A pointer on the front of a breaker shows whether its closing spring is charged, and this rod drives it from the camshaft. On the camshaft sits an eccentric, 43.7 mm in diameter and 4 mm wide, with its centre 9 mm off the axis; it turns endlessly. The pointer's spindle lies 25 mm to the right of the camshaft and 91 mm above it, and has a rocker with a 6 mm pin at 18 mm radius, which should swing by about 60°. Along the shaft there are 5 mm between the frame plate and a crank. Only the pointer's friction loads the rod. It works in a weatherproof box; 2,000 a year.

There is hardly any force, so a flat piece of 3 mm S235 will do, cut by laser in one go and zinc-plated. It fits the 5 mm gap with room to float.

The large eye has a 44 mm bore, which gives 0.3 mm of play on the eccentric, and a 5 mm wide ring round it. It is closed, since it can be slid on from the end of the eccentric; a split strap would only add screws.

The length between centres is 94 mm. The two shafts are 94.4 mm apart, so at mid-swing the rocker stands at about 86° to the rod. Near a right angle, 9 mm of throw on an 18 mm rocker gives ±30°, the 60° asked for.

The small eye is 12 mm across with a 6.2 mm hole. A pointer can live with that play.

CAD program (build123d, mm):

```python
"""Eccentric strap."""

from math import acos, atan2, cos, degrees, dist, radians, sin
from build123d import *

ORIGIN = (0, 0)
CUT = Mode.SUBTRACT


def polar(centre, radius, angle):
    return centre[0] + radius * cos(radians(angle)), centre[1] + radius * sin(radians(angle))


def heading(a, b):
    return degrees(atan2(b[1] - a[1], b[0] - a[0]))


GUIDE_PIN_D = 6
ECCENTRIC_D = 44
STRAP_L = 94
FLAG_T = 3


def tangent_angle(a, b, radius_a, radius_b):
    return degrees(acos((radius_a - radius_b) / dist(a, b)))


def arm(a, radius_a, b, radius_b):
    """Two eyes and the tangents between them."""
    along, spread = heading(a, b), tangent_angle(a, b, radius_a, radius_b)
    with BuildSketch() as sketch:
        with BuildLine():
            heel = ThreePointArc(*(polar(a, radius_a, along + turn) for turn in (spread, 180, -spread)))
            toe = ThreePointArc(*(polar(b, radius_b, along + turn) for turn in (-spread, 0, spread)))
            Line(heel @ 1, toe @ 0)
            Line(toe @ 1, heel @ 0)
        make_face()
    return sketch.sketch


def circles(diameter, *places):
    with BuildSketch() as sketch:
        with Locations(*(places or [ORIGIN])):
            Circle(diameter / 2)
    return sketch.sketch


with BuildPart() as strap:
    extrude(circles(ECCENTRIC_D + 10), FLAG_T)
    extrude(arm(ORIGIN, 6, (STRAP_L, 0), 6), FLAG_T)
    extrude(circles(ECCENTRIC_D), FLAG_T, mode=CUT)
    extrude(circles(GUIDE_PIN_D + 0.2, (STRAP_L, 0)), FLAG_T, mode=CUT)

result = strap.part
```
